- Forearm of a palletizing robot: it carries the wrist and is driven by a rod at its tail.
- Datum: elbow axis; x toward the wrist, y up, z along the axis.
- Elbow: 60 mm shaft, taper roller bearings 60 × 100 × 30, between fork faces at z = ±104. Wrist pivot at x = 1,300: the same shaft and bearings, between faces at z = ±74.
- Tail pivot at x = −550, y = 0: a pin with a 50 mm shank. The rod's eye lies between z = −36 and −112 and pulls up to 53 kN, centred at z = −68.
- 176 kg hangs at the wrist pivot; the drive's peak moment is 12,250 N m.
- The arm folds to 38° from the lower arm, whose front face lies 150 mm ahead of its own centre line. There an 80 mm buffer meets the underside at x = 260 with 47 kN.
- Mass at most 80 kg.
- Cables follow the back to x = 480, then the −z side, with a clip at x = 810, y = 70. 300 a year.

Iron is out: this shape would weigh 127 kg. In A356 it is estimated at 48 kg. It is a hollow sand casting with 13 mm walls, about 310 mm deep at the elbow and 160 mm near the wrist, as the moment falls. At the drive's peak the section just ahead of the elbow sees about 15 MPa.

The underside is 68 mm below the axis at the elbow, but rises to the axis line by x = 380. Kept at 68 mm, it would run into the lower arm's front before the arms had folded to 38°. Where the buffer strikes, the wall is doubled.

The tail is the critical end. It is under 60 mm wide near the pin, and the rod pulls 68 mm off its middle plane, so it bends sideways too. Its boss is 80 mm long to hold the pin, and the casting needs T6 treatment. Three 70 mm holes in one side support the core. Each bearing bore is finished in one pass.

The part in CadQuery (millimetres):

```python
"""Upper arm."""

from math import acos, atan2, cos, degrees, dist, radians, sin, tan
import cadquery as cq

UPPER_L = 1300
CRANK_L = 550
DRAFT = 1.5
STOCK = 4  # on cast faces that are machined
LEAD = 1  # lead-in chamfers
CLIP_PAD = 11
TIGHT = 0.03  # comes off the seats of outer rings (N7) and keys (P9)
PITCH = {6: 1, 10: 1.5}
HUB_BEARING_OD = 100  # 33112
HUB_BORE = HUB_BEARING_OD - TIGHT
HUB_CLIP_GROOVE, HUB_CLIP_SLOT, HUB_CLIP_THICKNESS = 103.5, 3.15, 3
BOSS_R = 49
BOSS_W = 66
BOSS_DEEP = 29
BOSS_ROOM = 67
BOSS_CORE = 42
DRIVE_BOSS_W = 80  # the drive rod's pins carry the upper arm, and have longer seats
DRIVE_BOSS_BACK = DRIVE_BOSS_W - BOSS_W / 2
PIN_SHANK = 50
PIN_FLANGE = 78
PIN_SUNK = 6
CAP_D = 70
CAP_T = 5
HUB_R = 84
HUB_SEAT = 42
HUB_CORE = 88
ELBOW_HALF = 100
WRIST_HALF = 70
SHORT_SPACER, LONG_SPACER = 2 * (WRIST_HALF - HUB_SEAT), 2 * (ELBOW_HALF - HUB_SEAT)
UPPER_ROWS = [(-550, -40, 42, 27), (-350, -42, 118, 29), (-150, -60, 205, 74), (0, -68, 245, 92), (150, -20, 248, 94), (380, 0, 197, 90),
              (620, -16, 152, 80), (850, -44, 122, 67), (1080, -70, 92, 65), (1300, -78, 72, 64)]
UPPER_WALL, UPPER_HOLLOW = 13, (-470, 1200)
UPPER_HOLES, UPPER_HOLE_D = (260, 640, 1060), 70  # core holes in the side at -z


def polar(r, angle, x=0, y=0):
    return x + r * cos(radians(angle)), y + r * sin(radians(angle))


def corners(points, r=0):
    """The circles (x, y, r) that round an anticlockwise convex polygon; a point may carry its own radius."""
    circles = []
    for a, b, c in zip([points[-1], *points], points, [*points[1:], points[0]]):
        u, v = ((cq.Vector(*p[:2]) - cq.Vector(*b[:2])).normalized() for p in (a, c))
        radius = b[2] if len(b) > 2 else r
        centre = cq.Vector(*b[:2]) + (u + v).normalized() * (radius / sin(acos(u.dot(v)) / 2))
        circles.append((centre.x, centre.y, radius))
    return circles


def belt(circles, inset=0.0):
    """The arcs (x, y, r, first angle, sweep) of a belt that runs anticlockwise round the circles."""
    ways = [degrees(atan2(b[1] - a[1], b[0] - a[0]) - acos(round((a[2] - b[2]) / dist(a[:2], b[:2]), 12))) for a, b in zip(circles, [*circles[1:], circles[0]])]
    return [(x, y, r - inset, come, (go - come) % 360) for (x, y, r), come, go in zip(circles, [ways[-1], *ways], ways)]


def outline(circles, inset, plane):
    """The wire of such a belt, on a workplane."""
    if len(circles) == 1:
        x, y, r = circles[0]
        return plane.moveTo(x, y).circle(r - inset).val()
    arcs = belt(circles, inset)
    x, y, r, come, _ = arcs[0]
    path = plane.moveTo(*polar(r, come, x, y))
    for (x, y, r, come, sweep), (u, v, s, go, _) in zip(arcs, [*arcs[1:], arcs[0]]):
        end, following = polar(r, come + sweep, x, y), polar(s, go, u, v)
        path = path.threePointArc(polar(r, come + sweep / 2, x, y), end)
        if dist(end, following) > 0.001:
            path = path.lineTo(*following)
    return path.wire().val()


def drafted(circles, low, parting, high, draft=DRAFT):
    """A body that is widest at its parting and tapers to low and high."""
    levels = sorted({low, parting, high})
    return cq.Solid.makeLoft([outline(circles, abs(z - parting) * tan(radians(draft)), cq.Workplane("XY", origin=(0, 0, z))) for z in levels], True)


def row_at(rows, x):
    """The row at x, on a smooth curve through the rows that never overshoots them."""
    rates = [[(v - u) / (b[0] - a[0]) for u, v in zip(a, b)] for a, b in zip(rows, rows[1:])]
    slopes = [rates[0], *([2 * p * q / (p + q) if p * q > 0 else 0 for p, q in zip(a, b)] for a, b in zip(rates, rates[1:])), rates[-1]]
    k = max([0] + [i for i in range(len(rows) - 1) if rows[i][0] <= x])
    h = rows[k + 1][0] - rows[k][0]
    t = (x - rows[k][0]) / h
    return [(1 + 2 * t) * (1 - t) ** 2 * a + t * (1 - t) ** 2 * h * p + t * t * (3 - 2 * t) * b + t * t * (t - 1) * h * q
            for a, b, p, q in zip(rows[k], rows[k + 1], slopes[k], slopes[k + 1])]


def lofted(rows, section, wall=0, span=None, count=17):
    """A smooth body along X; with a wall, the room inside it."""
    first, last = span or (rows[0][0], rows[-1][0])
    steps = [row_at(rows, first + (last - first) * k / (count - 1)) for k in range(count)]
    return cq.Solid.makeLoft([outline(section(*row[1:]), wall, cq.Workplane("YZ", origin=(row[0], 0, 0))) for row in steps])


def way(side):
    return 1 if side[0] == "+" else -1


def on(side, level, spots):
    """Places on a face, with z pointing out of it."""
    if side[1] == "Y":
        return [cq.Location(cq.Plane((x, level, z), (1, 0, 0), (0, way(side), 0))) for x, z in spots]
    return [cq.Location(cq.Plane((x, y, level), (1, 0, 0), (0, 0, way(side)))) for x, y in spots]


def tap_drill(d, depth):
    """Diameter and depth of a tapped hole's core."""
    return round(d - PITCH[d] + 0.01, 1), depth + 3 * PITCH[d]


def machine(part, cuts):
    """Cuts the features (kind, side, level, spots, diameter, depth) into the part."""
    tools = []
    for kind, side, level, spots, d, deep in cuts:
        r = d / 2
        if kind == "face":
            flank = [(r, deep), (r, 0)]
        elif kind in ("seat", "mouth"):
            flank = [(r + LEAD, 0), (r, -LEAD), (r, -deep)]
        elif kind.endswith("tap"):
            core, drilled = tap_drill(d, deep)
            flank = [(r, 0), (r, -deep), (core / 2, -deep), (core / 2, -drilled)]
        else:
            flank = [(r, 0), (r, -deep)]
        profile = [(0, flank[0][1]), *flank, (0, flank[-1][1])]
        tool = cq.Workplane("XZ").polyline(profile).close().revolve(360, (0, 0, 0), (0, 1, 0)).val()
        tools += [tool.moved(place) for place in on(side, level, spots)]
    return part.cut(cq.Workplane("XY").newObject(tools))


def other(side):
    return ("-" if side[0] == "+" else "+") + side[1]


def pin_seat(side, level, spots, width):
    """Takes a link pin's flange and its pressed shank."""
    return [("face", side, level, spots, 2 * BOSS_R + 2, STOCK), ("bore", side, level, spots, PIN_FLANGE + 1, PIN_SUNK),
            ("seat", side, level - way(side) * PIN_SUNK, spots, PIN_SHANK, width - BOSS_DEEP - PIN_SUNK + STOCK + 1)]


def boss_cuts(side, level, spots, width):
    """A link pin's boss: the pin enters from side, its end plate and cap from behind."""
    back = level - way(side) * width
    return [*pin_seat(side, level, spots, width),
            ("face", other(side), back, spots, 2 * BOSS_R + 2, STOCK), ("bore", other(side), back, spots, BOSS_ROOM, BOSS_DEEP),
            ("seat", other(side), back, spots, CAP_D, CAP_T)]


def boss_core(spot, low, width):
    return drafted([(*spot, BOSS_CORE / 2 + 0.5)], low - 25, low + BOSS_W / 2, low + width + 25, draft=1.2)


def clamp_holes(side, level, spots, depth):
    """Reamed in one jig for M6 fitted bolts, which hold and locate a casting in all its set-ups"""
    return "clamp", side, level, spots, 7, depth


def clip_cuts(side, level, spots):
    return [("face", side, level, spots, 2 * CLIP_PAD + 4, STOCK), ("tap", side, level, spots, 6, 12)]


def line_bore(spot, low, high, boss_r, d):
    """Faced and roughed from both ends, then bored right through from one."""
    ends = [cut for side, level in (("+Z", high), ("-Z", low)) for cut in (
        ("face", side, level, [spot], 2 * boss_r + 2, STOCK), ("mouth", side, level, [spot], d, (high - low) / 2 + 1))]
    return [*ends, ("line", "-Z", low, [spot], d, high - low)]


def hub_cuts(spot, low, high, radius, between):
    """One bore for two taper roller bearings and their seals, with a circlip behind each cup and a grease nipple between them."""
    first = low + HUB_SEAT
    return [*line_bore(spot, low, high, radius, HUB_BORE), ("jig tap", "-Y", -radius, [(spot[0], first + between / 2)], 10, radius - HUB_BEARING_OD / 2 + 4),
            *[("recess", side, level + way(side) * (HUB_CLIP_SLOT - HUB_CLIP_THICKNESS), [spot], HUB_CLIP_GROOVE, HUB_CLIP_SLOT)
              for side, level in (("-Z", first), ("+Z", first + between))]]


def upper_section(under, back, half):
    lean = half * tan(radians(DRAFT + 0.5))
    return corners([(back, 0, 100), (back - lean, half), (under + lean, half), (under, 0, 100), (under + lean, -half), (back - lean, -half)], min(26, 0.6 * half))


UPPER_WINDOWS = [(x, round(sum(row_at(UPPER_ROWS, x)[1:3]) / 2)) for x in UPPER_HOLES]
BACK_CLIPS = [(x, round(row_at(UPPER_ROWS, x)[2]) + 9) for x in (300, 480)]
UPPER_PAD = corners([(140, -15), (400, -15), (305, 21, 30), (215, 14, 30)], 2)  # doubles the wall where it meets the closing buffer
SIDE_CLIP, SIDE_CLIP_Z = (810, 70), -76


def upper_arm_body():
    arm = cq.Workplane(obj=lofted(UPPER_ROWS, upper_section, count=27))
    for x, half in ((0, ELBOW_HALF), (UPPER_L, WRIST_HALF)):
        arm = arm.union(drafted([(x, 0, HUB_R)], -half - STOCK, 0, half + STOCK))
    arm = arm.union(drafted([(-CRANK_L, 0, BOSS_R)], -BOSS_W / 2 - STOCK, 0, DRIVE_BOSS_BACK + STOCK))
    arm = arm.union(drafted([(*SIDE_CLIP, CLIP_PAD)], SIDE_CLIP_Z - STOCK, -58, -58))
    for x, y in BACK_CLIPS:
        arm = arm.union(cq.Workplane("XZ", origin=(x, y, 0)).circle(CLIP_PAD).extrude(18))
    return arm


def upper_arm_rooms():
    rooms = cq.Workplane(obj=lofted(UPPER_ROWS, upper_section, UPPER_WALL, UPPER_HOLLOW, 22))
    rooms = rooms.cut(cq.Workplane("XY").cylinder(3 * ELBOW_HALF, HUB_R - 8))  # the hub runs through
    rooms = rooms.cut(drafted(UPPER_PAD, -ELBOW_HALF, 0, ELBOW_HALF, draft=-DRAFT))
    for spot in UPPER_WINDOWS:
        rooms = rooms.union(drafted([(*spot, UPPER_HOLE_D / 2)], -ELBOW_HALF - 30, -30, -30))
    for x, half in ((0, ELBOW_HALF), (UPPER_L, WRIST_HALF)):
        rooms = rooms.union(drafted([(x, 0, HUB_CORE / 2 + 2)], -half - 30, 0, half + 30, draft=1.2))
    return rooms.union(boss_core((-CRANK_L, 0), -BOSS_W / 2, DRIVE_BOSS_W))


UPPER_ARM_CUTS = [*hub_cuts((0, 0), -ELBOW_HALF, ELBOW_HALF, HUB_R, LONG_SPACER), *hub_cuts((UPPER_L, 0), -WRIST_HALF, WRIST_HALF, HUB_R, SHORT_SPACER),
                  *boss_cuts("-Z", -BOSS_W / 2, [(-CRANK_L, 0)], width=DRIVE_BOSS_W),
                  *clip_cuts("-Z", SIDE_CLIP_Z, [SIDE_CLIP]), *[("jig tap", "+Y", y, [(x, 0)], 6, 12) for x, y in BACK_CLIPS],
                  clamp_holes("+Z", 32, [(-440, 15)], 64), clamp_holes("+Z", ELBOW_HALF - 4, UPPER_WINDOWS[::2], 50)]

arm = upper_arm_body().cut(upper_arm_rooms())
result = machine(arm, UPPER_ARM_CUTS)
```
